A hand lever needs a forked front end that also works as a strut. Take pivot B as datum, x running back along the lever.

At x 0 and x 25.5, rivets of 4.96 mm clamp the fork onto the ends of hardened bushes 13.4 mm long. Inside it at B turns a heel 12.95 mm wide. From C, at x 25.5, two links, 13 mm over their faces, run back to a fixed rivet. Locked, that rivet stands at x 44.5; it is 5.8 mm across and 14.2 mm over its ends. A lug 6.8 mm wide reaches back to x 55.5.

The lever stops on two flat shoulders 6.5 mm below its axis, ending at x 50.4 and spanning 3.4 to 9.9 mm from the middle on each side. About B there is room for a 10 mm radius.

A 14 mm tube is welded on behind, on the axis, starting before x 70. It must drain forward after blackening.

Loads: 7,550 N of compression from B to C, and 178 N by hand as far back as x 145. Make 5,000 a year.

One strip bent to a U gives both cheeks and a nose for the tube, and a progressive die makes it in one pass. I choose 2.5 mm S355, which welds readily. Bearing in the rivet holes is 7,550 / (2 × 2.5 × 4.96) = 304 MPa.

The cheeks are 13 mm high, so their lower edges meet the shoulders with the lever on its axis. Their front ends are rounded to 6.5 mm about B. They stand 13.4 mm apart at the bushes, too close to pass the fixed rivet. From x 32.5 each steps out by 1 mm, which clears the rivet by 0.6 mm a side and still lands on the shoulders.

Behind x 51 the cheeks taper in at 20 degrees to a nose with a 3 mm flat, ending at x 63.5, close to the tube's width. Inside bend radii are 4 mm, more than the strip's thickness. A 3 mm hole in the nose drains the tube. The 5 mm rivet holes are reamed in line after welding, so that heat cannot shift them.

CAD program (build123d, mm):

```python
"""Fork."""

import math
from build123d import *

B_TO_C = 25.5
STRIP, BEND_R = 2.5, 4
FORK_H, FORK_GAP, FORK_L = 13, 13.4, 63.5
STEP_AT, STEP_OUT, STEP_ANGLE = 32.5, 1, 12  # the cheeks step out to pass over the rivet
TAPER_ANGLE, NOSE_FLAT = 20, 3
DRAIN_D = 3  # in the nose, to drain the shank
RIVET_SEAT_D = 5
MID_R = BEND_R + STRIP / 2


def fork_folds():
    """Half of the fork, from the middle of its nose to B: each straight, and the bend that follows it (+ is inward)."""
    step, taper = math.radians(STEP_ANGLE), math.radians(TAPER_ANGLE)
    step_l = (STEP_OUT - 2 * MID_R * (1 - math.cos(step))) / math.sin(step)
    taper_l = ((FORK_GAP + STRIP - NOSE_FLAT) / 2 + STEP_OUT - MID_R) / math.sin(taper)
    belly_l = FORK_L - STRIP / 2 - MID_R - taper_l * math.cos(taper) - step_l * math.cos(step) - 2 * MID_R * math.sin(step) - STEP_AT
    return [(NOSE_FLAT / 2, 90 - TAPER_ANGLE), (taper_l, TAPER_ANGLE), (belly_l, STEP_ANGLE), (step_l, -STEP_ANGLE)]


with BuildPart() as fork:
    with BuildSketch():  # in plan
        with BuildLine():
            point, way = (FORK_L - STRIP / 2, 0), (0, 1)
            for straight, angle in fork_folds():
                bend = JernArc(PolarLine(point, straight, direction=way) @ 1, way, MID_R, angle)
                point, way = bend @ 1, bend % 1
            PolarLine(point, STEP_AT + FORK_H / 2, 180)
        trace(line_width=STRIP)
        mirror(about=Plane.XZ)
    extrude(amount=FORK_H / 2, both=True)
    with BuildSketch(Plane.XZ):  # round ends about B
        Rectangle(FORK_H, FORK_H, align=(Align.MAX, Align.CENTER))
        Circle(FORK_H / 2, mode=Mode.SUBTRACT)
    extrude(amount=FORK_GAP, both=True, mode=Mode.SUBTRACT)
    with Locations(Plane.XZ), Locations((0, 0), (B_TO_C, 0)):
        Hole(RIVET_SEAT_D / 2)
    with Locations(Plane.YZ.offset(FORK_L)):
        Hole(DRAIN_D / 2, 2 * STRIP)

result = fork.part
```
